- This cross member joins two upright posts of a welded frame and carries the support of a hot nozzle.
- Posts: 30 x 30 x 3 mm mild steel square tube, with 220 mm between their inner faces.
- Datum: the nozzle's axis, midway between the posts. The member's centre lies 108 mm below it.
- The nozzle's support is a plate that bolts flat against the side facing the barrel, with two M6 bolts 40 mm to each side of the axis, at the member's mid-height.
- A sheet lies against the opposite side, so nothing may stand out there.
- Load: up to 100 N across the nozzle's axis, at its height.
- The bolts are put in from the barrel's side only.
- Yearly need: 12.

The posts are 30 x 30 x 3 tube, so the tie is the same section: its faces lie flush with theirs, and both plate and sheet find one flat plane. It is mild steel, sawn square to 220 mm and welded between the posts.

The load is small. 100 N at 108 mm above the bolts, shared over their 80 mm spacing, is 135 N up or down on each. With half of the 100 N sideways, that makes 144 N. What matters is the thread: a 3 mm wall holds only three turns of M6, and the back of the wall can't be reached. So the front wall gets two 9 mm holes for M6 blind rivet nuts.

The holes are countersunk to 10 mm, which lets the nuts' heads lie flush and the plate bear on the tube itself. Both are drilled in a jig. The opposite wall stays whole.

The model, in build123d:

```python
"""Steady tie. The origin is its centre, 108 mm below the nozzle's axis; y runs along the tie, z up, and -x faces the barrel."""

from build123d import *

ROD_Y = 125
FRAME = 30
FRAME_WALL = 3
STEADY_BOLT_Y = 40
RIVET_NUT, SUNK = {4: (6, 10.5, 4.5), 5: (7, 12.5, 5.5), 6: (9, 14.5, 6.5)}, 0.5  # hole, length and thread length; the head's countersink
RIGHT = (1, 0, 0)
SIDES = (-1, 1)


def rivet_holes(points, way, d, wall):
    """Countersunk holes for rivet nuts, through one wall of a tube."""
    with Locations(*[Plane(p, z_dir=-Vector(way)) for p in points]):
        CounterSinkHole(RIVET_NUT[d][0] / 2, RIVET_NUT[d][0] / 2 + SUNK, wall + 1, 90)


def both(half):
    return -half, half


def tube(axis, w, h, wall, start, end):
    """Hollow section along an axis, w along the next one."""
    with BuildSketch({"X": Plane.YZ, "Y": Plane.ZX, "Z": Plane.XY}[axis].offset(start)) as section:
        RectangleRounded(w, h, 1.5 * wall)
        RectangleRounded(w - 2 * wall, h - 2 * wall, 0.5 * wall, mode=Mode.SUBTRACT)
    extrude(section.sketch, end - start)


def make_frame_tie():
    with BuildPart() as tie:
        tube("Y", FRAME, FRAME, FRAME_WALL, *both(ROD_Y - FRAME / 2))
    return tie.part


with BuildPart() as tie:
    add(make_frame_tie())
    rivet_holes([(-FRAME / 2, s * STEADY_BOLT_Y, 0) for s in SIDES], RIGHT, 6, FRAME_WALL)

result = tie.part
```
